One shaft carries a delivery robot's lid and turns it. Distances are from the robot's middle, along the hinge:

- Gearmotor: hollow output from 2.5 to 35.5 mm, on the left side only. Its bore is 10.04 mm, with a flat 4.02 mm from the axis.
- Plain polymer bushes, 10.03 mm bore, from 39 to 49 mm on both sides.
- Lid arms, 10 mm thick, from 49.3 to 59.3 mm on both sides. Their bores match the motor's, and a set screw in each presses on the flat.
- The lid is put in place first; the shaft is then pushed in from one side through everything.
- Torque up to 12 Nm. A lean on the open lid loads each arm with 1.1 kN across the shaft.
- Rain can reach it, and nobody will oil it.
- 300 a year.

The shaft has to pass through both arms, both bushes and the motor in one push, so it has a single diameter and no shoulders. I grind it to 9.96 mm, which leaves 0.07 mm in the bushes and 0.08 mm in the driven bores. The flat runs the whole length at 4 mm from the axis. It gives motor and arms the same angle, and the set screws stop the shaft from wandering.

Each arm's middle stands 10.3 mm outside the middle of the nearest bush, so 1.1 kN bends the shaft with up to 11.3 Nm, or some 134 MPa with the flat taken off. For torsion I count only the 9 mm that remain across the flat: 16 × 12,000 / (π × 9³) = 84 MPa. If both come at once, they make √(134² + 3 × 84²) = 198 MPa. Annealed stainless steel 303 can yield near that, so I take cold-drawn bar, which holds to 350 MPa or more. It carries both, doesn't rust in the bushes, and cuts easily.

At 120 mm long it ends 0.7 mm beyond each arm. Chamfers of 0.5 mm lead it into the bores. The work is facing, grinding and one milled flat.

CAD program (OpenSCAD, mm):

```openscad
// Hinge shaft.

$fn = 96;

HINGE_D = 10;
HINGE_FLAT = 4;
PILLOW_X = 36;
PILLOW_T = 12;
GOOSE_X = PILLOW_X + PILLOW_T + 1.3;
GOOSE_T = 10;

SHAFT_R = HINGE_D / 2 - 0.02;
SHAFT_HALF = round(GOOSE_X + GOOSE_T + 1);
CHAMFER = 0.5;

eps = 0.01;

// A block between those limits.
module span(x, y, z) {
    translate([x[0], y[0], z[0]])
        cube([x[1] - x[0], y[1] - y[0], z[1] - z[0]]);
}

module shaft() {
    difference() {
        rotate_extrude()
            polygon([
                [0, -SHAFT_HALF],
                [SHAFT_R - CHAMFER, -SHAFT_HALF],
                [SHAFT_R, -SHAFT_HALF + CHAMFER],
                [SHAFT_R, SHAFT_HALF - CHAMFER],
                [SHAFT_R - CHAMFER, SHAFT_HALF],
                [0, SHAFT_HALF]
            ]);
        span([-6, 6], [HINGE_FLAT, 6], [-SHAFT_HALF - eps, SHAFT_HALF + eps]);
    }
}

shaft();
```
